Please design the hinged cover over the cable space of a tap-off unit, 2,000 a year. Datum: x from the box's middle, y from the seam with the fixed cover toward the hinge, z from the cover's upper face.

The side walls' outer faces are at x ±209. The cover rests on flanges along their tops and along the seam, and should match the fixed cover's width of 424 mm. The far wall's outer face is at y 340. The hinge axis is at y 344, z -2.1, and the cover opens by 105°.

A switch surround 181 mm wide, centred at x 36, comes through the covers as far as y 20; its flange closes the gap from below. When the cover swings, the open fuse carrier stands there, 184 mm wide.

Quarter-turn fasteners with knurled collars of 9.59 mm go at x ±195, y 83. A handle has M6 screws at x ±47, y 198. Shut, the box must reach IP30.

A cover that one hand lifts should be light, and at 2,000 a year it should need no tools of its own. I laser-cut and bend it from 1.5 mm DC01 and powder-coat it. It weighs about 0.45 x 0.34 x 1.5 x 7.85 = 1.8 kg.

Only the sides are bent down, as skirts 18 mm deep that pass the walls with 1.5 mm of air. A skirt over the far wall would hang below the hinge axis and swing into that wall. One at the seam would land on the flange there. Both ends stay flat: the far one stops 0.6 mm short of the wall's face, the near one takes half of a 1 mm seam.

The notch for the switch is 187 mm wide, so the cover passes the open carrier with 1.5 mm a side. It ends 0.8 mm beyond the surround.

The fasteners' holes are reamed to 9.5 mm, which gives the knurled collars 0.09 mm of press.

The part in FreeCAD (millimetres):

```python
"""Cable cover. Here y runs from the fixed cover's near edge, so the seam, the brief's y 0, lies at y 270."""

import FreeCAD as App
import Part
from FreeCAD import Vector

SHEET = 1.5
CLEAR = {3.5: 4, 5: 5.5, 6: 6.6, 8: 9, 10: 11}
COVER_W, BOX_L = 424, 610
SEAM, SEAM_GAP, SKIRT = 270, 1, 18
CABLE_COVER_STUDS = [(side * 195, 353) for side in (-1, 1)]
CUP_HOLE = 9.5
HANDLE_Y = 468
HANDLE_PITCH = 94
SWITCH_X = 36
SWITCH_Y = 180
CARRIER_W = 184
SURROUND_Y = (-149, 110)


def about(size, middle=0):
    return middle - size / 2, middle + size / 2


def rounded_block(width, y, top, radius):
    """A block from the skirt's lower edge up to top, its two long top edges rounded."""
    block = Part.makeBox(width, y[1] - y[0], top + SKIRT, Vector(-width / 2, y[0], -SKIRT))
    edges = [e for e in block.Edges
             if abs(e.CenterOfMass.x) > width / 2 - 0.01 and e.CenterOfMass.z > top - 0.01]
    return block.makeFillet(radius, edges)


def holes(points, d):
    return [Part.makeCylinder(d / 2, SHEET + 2, Vector(x, y, -SHEET - 1)) for x, y in points]


def switch_opening(width):
    low, high = SWITCH_Y + SURROUND_Y[0] - 0.8, SWITCH_Y + SURROUND_Y[1] + 0.8
    height = SHEET + 2
    block = Part.makeBox(width, high - low, height, Vector(SWITCH_X - width / 2, low, -SHEET - 1))
    upright = [e for e in block.Edges if abs(e.CenterOfMass.z + SHEET / 2) < 0.01]
    return block.makeFillet(1, upright)


def cover_sheet(y):
    """Bent sheet with a skirt down each side."""
    outside = rounded_block(COVER_W, y, 0, 2 * SHEET)
    inside = rounded_block(COVER_W - 2 * SHEET, y, -SHEET, SHEET)
    return outside.cut(inside)


cover = cover_sheet((SEAM + SEAM_GAP / 2, BOX_L - 0.6))
cover = cover.cut(switch_opening(CARRIER_W + 3))  # it swings up past the open carrier
cover = cover.cut(holes(CABLE_COVER_STUDS, CUP_HOLE))
cover = cover.cut(holes([(x, HANDLE_Y) for x in about(HANDLE_PITCH)], CLEAR[6]))

result = cover
Part.show(result)
```
